Crimping pliers have a fixed jaw and handle made of two parallel plates, and this is the upper one. From the jaw pivot, with x toward the handle and y toward the fixed jaw, it takes a 6.89 mm pin at (0, 0), a 5.89 mm pin at (47.3, 5.7), and 3.4 mm rivet tenons at (5.4, 13), (−1.2, 22.4), (79.4, 9.3) and (109.5, 8.4). A die with round rear corners rests on its edge at y = 6.8, from x = −48 to −13.3, with an M4 screw passing at (−31.8, 12.25). An M3 lock screw enters at (39.7, 2.8) or (40.5, 10.1). A grip slides over the handle end and has a window for a catch 22.5 to 32.5 mm from (65, −2.5), along a line rising 3°. The die pushes with 2.5 kN at x = −25. The shop makes 50,000 a year, and punches no hole narrower than 1.2 thicknesses.

One flat blank can be jaw, frame and handle at once, so I press it from 2.8 mm C45 strip and harden it to 44 HRC. The 3.4 mm tenon holes are just over 1.2 thicknesses. The pivot holes, 7 and 6 mm, are reamed and leave the pins 0.11 mm of play.

The section behind the die is the one to watch. It is 19.6 mm deep and bends under 2500 × 12.5 = 31 N·m, which gives 174 MPa. The inside corner there raises this, so it has a 2 mm radius, which the die's round corner clears. The throat's rear edge lies at x = −12.5, 0.8 mm past the die.

The M4 screw passes freely through a 4.5 mm hole, while the two M3 holes are threaded before hardening. On the handle's inner edge a barb stands 0.8 mm proud, 22.8 mm along. Its square side holds the grip, and its long slope lets the grip slide on. The back of the handle tapers toward the end.

The model, in FreeCAD:

```python
"""Upper frame plate."""

import FreeCAD as App
import Part
from FreeCAD import Vector
from math import asin, atan2, cos, degrees, radians, sin, tan


def polar(radius, angle):
    return Vector(radius * cos(radians(angle)), radius * sin(radians(angle)), 0)


def bearing(vector):
    return degrees(atan2(vector.y, vector.x))


PLATE = 2.8  # cold-rolled strip, within 0.06
END_PLAY = 0.3
A = Vector(0, 0, 0)
D = Vector(47.3, 5.7, 0)
MAIN_PIN, PIN = 7, 6
EYE_A = 9
EYE_D = 10
WINDOW, NOSE, THROAT = 13.6, -48, -12.5
DIE_SCREW_AT, DIE_SCREW_PITCH = -31.8, 24.5
NIP = 0.1  # the bare seats stand so much closer: dies press the jaw back through the main pin's play
DIE_SCREWS = [Vector(DIE_SCREW_AT, DIE_SCREW_PITCH / 2, 0), Vector(DIE_SCREW_AT, NIP - DIE_SCREW_PITCH / 2, 0)]
DIE_SCREW_HOLE = 4.5
NOTCH_PITCH = 36
NOTCH_CIRCLE = 8.1
LOCK_SCREW, LOCK_ANGLE = 3, 201
LOCK_HOLES = [D + polar(NOTCH_CIRCLE, LOCK_ANGLE - k * NOTCH_PITCH) for k in (0, 1.5)]
FIXED_ANGLE = 3
FIXED_GRIP = App.Placement(Vector(65, -2.5, 0), App.Rotation(Vector(0, 0, 1), FIXED_ANGLE))
CATCH_FROM, CATCH_TO = 22.5, 32.5
ARM_BACK = [(5, 20.4), (35, 16.8), (55, 13.5), (88, 12)]
ARM_WALL, ARM_TAPER, BARB = 1.7, 0.01, 0.8
TENON = 3.4
STOP_STUD, RETURN_STUD = Vector(5.4, 13, 0), Vector(-1.2, 22.4, 0)
MID_STUD, END_STUD = (15, 11), (45, 8.6)  # in u and v


def on(grip, u, v):
    """A point of a grip, in the plan."""
    return grip.multVec(Vector(u, v, 0))


FRAME_STUDS = [STOP_STUD, on(FIXED_GRIP, *MID_STUD), on(FIXED_GRIP, *END_STUD)]


def eye(centre, radius):
    """In an outline that runs anticlockwise: an arc about a pivot, in place of a corner."""
    return centre, radius, radius


def outline(corners):
    """A closed wire from its corners (point, radius) and eyes."""
    spots = [(Vector(*corner[0]), corner[2] if len(corner) > 2 else 0) for corner in corners]
    ways = [bearing(q - p) - degrees(asin((s - r) / (q - p).Length)) for (p, r), (q, s) in zip(spots, spots[1:] + spots[:1])]
    turns = [(before, (after - before) % 360 / 2) for before, after in zip(ways[-1:] + ways, ways)]
    points = [p + polar(r / cos(radians(half)), way + half - 90) for (p, r), (way, half) in zip(spots, turns)]

    # each corner's arc: start, middle and end
    arcs = []
    for before, p, after, corner in zip(points[-1:] + points, points, points[1:] + points[:1], corners):
        radius = corner[1]
        back, ahead = (before - p).normalize(), (after - p).normalize()
        half = back.getAngle(ahead) / 2
        setback = radius / tan(half)
        middle = p + (back + ahead).normalize() * (radius / sin(half) - radius)
        arcs.append((p + back * setback, middle, p + ahead * setback, radius))

    last = arcs[-1][2]
    edges = []
    for start, middle, end, radius in arcs:
        edges.append(Part.LineSegment(last, start).toShape())
        if radius:
            edges.append(Part.Arc(start, middle, end).toShape())
        last = end
    return Part.Wire(edges)


def arm_edge(u):
    return u, ARM_WALL + ARM_TAPER * u


def arm(grip):
    """The arm's corners: out along its inner edge, past the barb that holds the grip, and back."""
    u, v = arm_edge(CATCH_FROM + END_PLAY)
    corners = [((u, v), 0), ((u, v - BARB), 0.3), ((u + 4, v - BARB), 3), (arm_edge(CATCH_TO - 0.5), 3),
               (arm_edge(ARM_BACK[-1][0]), 3), (ARM_BACK[-1], 3), *[(point, 10) for point in ARM_BACK[-2::-1]]]
    return [(on(grip, *point), radius) for point, radius in corners]


FRAME = [((NOSE, WINDOW / 2), 2), ((THROAT, WINDOW / 2), 2), ((THROAT, 1), 1.5), ((-EYE_A, 1), 1.5),
         eye(Vector(0.4, -0.9, 0), EYE_A + 0.4), ((13.4, -1.8), 14), ((40.5, -1.8), 8), eye(D, EYE_D),
         (on(FIXED_GRIP, *arm_edge(-7.5)), 8), *arm(FIXED_GRIP), ((55, 20), 10),
         ((43.5, 24), 10), ((-1, 28.7), 12), ((-35, 22), 5), ((NOSE, 13), 3)]

HOLES = [
    ([A], MAIN_PIN),
    ([D], PIN),
    ([RETURN_STUD, *FRAME_STUDS], TENON),
    ([DIE_SCREWS[0]], DIE_SCREW_HOLE),
    (LOCK_HOLES, LOCK_SCREW),
]

result = Part.Face(outline(FRAME)).extrude(Vector(0, 0, PLATE))
for centres, diameter in HOLES:
    for centre in centres:
        result = result.cut(Part.makeCylinder(diameter / 2, PLATE, centre))

Part.show(result)
```
